On top of a servo motor a small data module is turned by hand, and this foot is the fixed half of its swivel. Heights count from the motor's pad, which is 30 wide, with a hole of 16 on the swivel axis and M3 threads at x and y ±11.3, and must be sealed against splashes round that hole. The module has a bore of 16 from height 7 to 13.3, rests at 7, and is pressed down with 95 N by a spring 1.3 high on top of it, under a 0.6 thick ring for a 15.2 groove; its stop lug, 2.6 wide, with round ends whose centres lie 40° apart on radius 10.3, hangs down to 4.2, and its middle must be halted at −40° and 175°, counted anticlockwise from above, from x, which points to the motor's rear. A cable with a plug 9 x 4 has to drop through the middle, a 100 N push at 65 from the axis may drive the lug against its stop, the bore must be sealed too, and 12,000 are needed a year.

The plug measures 9.9 across its corners and the module's bore is 16, so the neck between them is a thin tube. Its bore is 11 at the top and widens downward for the core. Under the swivel's O-ring groove only about 1.1 of wall is left. Zinc casts well at such walls, and the neck is then turned to 15.95 for an even fit. Nickel plating, 6 µm on a copper undercoat of 8 µm, protects it; the two layers take about 0.03 of the 0.05 between neck and bore.

The foot is 28 square and 4.2 thick under the screws. Between them it rises as a cone to a collar at height 7, on which the module turns. An O-ring groove below, 1.15 deep for 1.5 cord, seals round the pad's hole, inside the screws.

A curved slot in the collar takes the lug and ends its travel at both angles. A push of 100 N at 65 becomes about 630 N there, and the slot's ends are solid metal of the foot.

The ring's groove lies just below the neck's top at 16.2.

CAD program (CadQuery, mm):

```python
"""Module foot."""

import math
import cadquery as cq

STOCK = 0.6
DRAFT_IN = 2
MODULE_SWING = (-40, 175)
FOOT, FOOT_R, FOOT_T, FOOT_SCREWS = 28, 2.7, 4.2, 22.6
FOOT_RING, RING_CORD, RING_DEPTH, RING_SLOT = 22, 1.5, 1.15, 2
ELBOW_R = 13.2
NECK_D, NECK_BORE, NECK_TOP, NECK_GROOVE_D, NECK_RING_Z = 16, 11, 16.2, 13.6, 10.3
HUB_TOP = 13.3
SWIVEL_WAVE_HIGH = 1.3
NECK_CLIP_T = 0.6
NECK_CLIP_GROOVE = 15.2
NECK_CLIP_SLOT = 0.7
NECK_CLIP_AT = HUB_TOP + SWIVEL_WAVE_HIGH
STOP_R, STOP_W, STOP_ARC, STOP_TIP = 10.3, 2.6, 40, 4.2  # the module's stop lug; 100 N at 65 from the axis press its end on the foot with about 87 MPa
BASE_Z = 7


def polar(radius, angle):
    return (radius * math.cos(math.radians(angle)), radius * math.sin(math.radians(angle)))


def ring_groove(floor, z, width):
    return cq.Workplane("XY", origin=(0, 0, z - width / 2)).circle(floor + 1.5).circle(floor).extrude(width)


FOOT_GROOVE_R = (FOOT_RING + RING_CORD) / 2
NECK_R = NECK_D / 2 - 0.025
NECK_CLIP_GROOVE_AT = NECK_CLIP_AT + NECK_CLIP_T - NECK_CLIP_SLOT


def stop_arc(start, end, wide, z, depth):
    """The place that the module's stop lug takes as the module turns from start to end."""
    start, end = start - STOP_ARC / 2, end + STOP_ARC / 2
    middle = (start + end) / 2
    inner, outer = STOP_R - wide / 2, STOP_R + wide / 2
    return (
        cq.Workplane("XY", origin=(0, 0, z))
        .moveTo(*polar(outer, start))
        .threePointArc(polar(outer, middle), polar(outer, end))
        .tangentArcPoint(polar(inner, end), relative=False)
        .threePointArc(polar(inner, middle), polar(inner, start))
        .tangentArcPoint(polar(outer, start), relative=False)
        .close()
        .extrude(depth, taper=DRAFT_IN)
        .mirror("XY", (0, 0, z))
    )


top, play = BASE_Z + STOCK / 2, 0.25
short = math.degrees(play / STOP_R)

# The square foot: it rises as a cone between the four screw seats.
cone_r = FOOT / 2 + 3.5
base_r = ELBOW_R + (cone_r - ELBOW_R) * (top - BASE_Z) / (top - FOOT_T)
foot = (
    cq.Workplane("XZ")
    .moveTo(0, 0)
    .lineTo(FOOT, 0)
    .lineTo(FOOT, FOOT_T)
    .lineTo(cone_r, FOOT_T)
    .lineTo(base_r, BASE_Z)
    # neck
    .lineTo(NECK_R + 0.3, BASE_Z)
    .tangentArcPoint((NECK_R, BASE_Z + 0.3), relative=False)
    .lineTo(NECK_R, NECK_TOP - 0.5)
    .lineTo(NECK_R - 0.3, NECK_TOP)
    .lineTo(0, NECK_TOP)
    .close()
    .revolve(360, (0, 0), (0, 1))
)
square = cq.Sketch().rect(FOOT, FOOT).vertices().fillet(FOOT_R)
foot = foot.intersect(cq.Workplane("XY").placeSketch(square).extrude(NECK_TOP + 1, taper=3))

seats = (
    cq.Workplane("XY", origin=(0, 0, top + 1))
    .rarray(FOOT_SCREWS, FOOT_SCREWS, 2, 2)
    .circle(3.3)
    .extrude(top + 1 - FOOT_T, taper=3)
    .mirror("XY", (0, 0, top + 1))
)
foot = foot.cut(seats)

# The bore flares toward the foot, with a radius of 2 at the bend.
bend_r, bend_z = NECK_BORE / 2 + 0.4, 3.5
flare = math.atan2(2.8 - 0.4, bend_z)
draft = math.atan2(0.4, NECK_TOP - bend_z)
leg = 2 * math.tan((flare - draft) / 2)
bore = (
    cq.Workplane("XZ")
    .moveTo(0, 0)
    .lineTo(NECK_BORE / 2 + 2.8, 0)
    .lineTo(bend_r + leg * math.sin(flare), bend_z - leg * math.cos(flare))
    .tangentArcPoint((bend_r - leg * math.sin(draft), bend_z + leg * math.cos(draft)), relative=False)
    .lineTo(NECK_BORE / 2, NECK_TOP)
    .lineTo(0, NECK_TOP)
    .close()
    .revolve(360, (0, 0), (0, 1))
)
foot = foot.cut(bore)

slot = stop_arc(MODULE_SWING[0] + short, MODULE_SWING[1] - short, STOP_W + 2 * play, top, top - (STOP_TIP - 0.4))
foot = foot.cut(slot)  # ends the swivel's travel

foot_groove = (
    cq.Workplane("XY")
    .circle(FOOT_GROOVE_R + RING_SLOT / 2)
    .circle(FOOT_GROOVE_R - RING_SLOT / 2)
    .extrude(RING_DEPTH)
)
foot = foot.cut(foot_groove)

screws = cq.Workplane("XY").rarray(FOOT_SCREWS, FOOT_SCREWS, 2, 2).circle(3.6 / 2).extrude(FOOT_T, taper=2)
foot = foot.cut(screws)

foot = foot.cut(ring_groove(NECK_CLIP_GROOVE / 2, NECK_CLIP_GROOVE_AT + NECK_CLIP_SLOT / 2, NECK_CLIP_SLOT))
foot = foot.cut(ring_groove(NECK_GROOVE_D / 2, NECK_RING_Z, RING_SLOT))

result = foot
```
